On the front of our vertical axis a ball screw, a nut and a slide move in the open. Please cover them, for looks and for fingers.

Datum: foot of the mounting plate's front face, on its middle; y points back, z up. The plate is 10 mm thick (y 0 to 10), with edges at x ±30. M3 threads in both edges lie at y 5, z 160 and 245. A rear cover will lap over yours and share these screws.

Inside, the slide reaches x ±27 and the nut's block y -51. Outside, a junction box on the slide comes up to y -59, and the rotary housing under it rises to z 121. A second cover starts at z 264.5. The slide must be free to leave downward: its top is at z 299 when raised and travels 225 mm, driven with up to 250 N. The screw reaches down to z 14. No load beyond a hand's push. Quantity: 300 a year.

Between the nut's block at y -51 and the junction box at y -59 there are 8 mm for clearance, wall and clearance again. A thin folded sheet suits that: 1.5 mm steel, laser cut, bent twice to a U and powder coated.

Its front wall lies from y -55.5 to -54. That leaves 3 mm to the nut's block inside and 3.5 mm to the junction box outside. The sides lie flat on the plate's edges, 3 mm clear of the slide, and run back to the plate's rear face.

The cover is 138 mm high, from z 126 to 264. Its lower end is open for the slide and stops 5 mm above the raised rotary housing. Two 3.4 mm holes in each side meet the plate's threads. The rear cover goes under the same four screws, so no more threads are needed.

For fingers this cover is not enough. The lowered slide's top stands at z 74, 52 mm below the cover, with the screw bare between them; on its way up the slide can shear a finger at the cover's lower edge, and the housing stops 5 mm from that edge, where a finger needs 25 mm. A longer cover would hit the housing, so the machine's designer is asked for a guard round its whole working space, with no opening that lets a finger reach the screw or the cover's lower edge. A switch in the emergency stop's circuit must cut the axis's motor and set its brake when the guard is opened. Until guard and switch are fitted, the axis must not run. The cover needs no change for them, and the model below is of the cover alone.

The part in CadQuery (millimetres):

```python
"""Z cover."""

import cadquery as cq

SHEET = 1.5  # all folded pieces; the inside radius is one thickness
CLEAR = {2.5: 2.9, 3: 3.4, 4: 4.5, 5: 5.5, 6: 6.6}
Z_PLATE_T = 10
COVER_HALF = 30
COVER_LOW = 126
COVER_HIGH = 264
COVER_FRONT = -55.5
COVER_SCREWS_Z = (160, 245)


def block(half_width, front, radius):
    """An upright block from front to the back of the Z plate, with its front corners rounded."""
    return (
        cq.Workplane("XY", origin=(0, front, COVER_LOW))
        .box(2 * half_width, Z_PLATE_T - front, COVER_HIGH - COVER_LOW, centered=(True, False, False))
        .edges("|Z and <Y")
        .fillet(radius)
    )


half = COVER_HALF + SHEET
screws = (
    cq.Workplane("YZ")
    .pushPoints([(Z_PLATE_T / 2, z) for z in COVER_SCREWS_Z])
    .circle(CLEAR[3] / 2)
    .extrude(half, both=True)
)

result = (
    block(half, COVER_FRONT, 2 * SHEET)
    .cut(block(COVER_HALF, COVER_FRONT + SHEET, SHEET))
    .cut(screws)
)
```
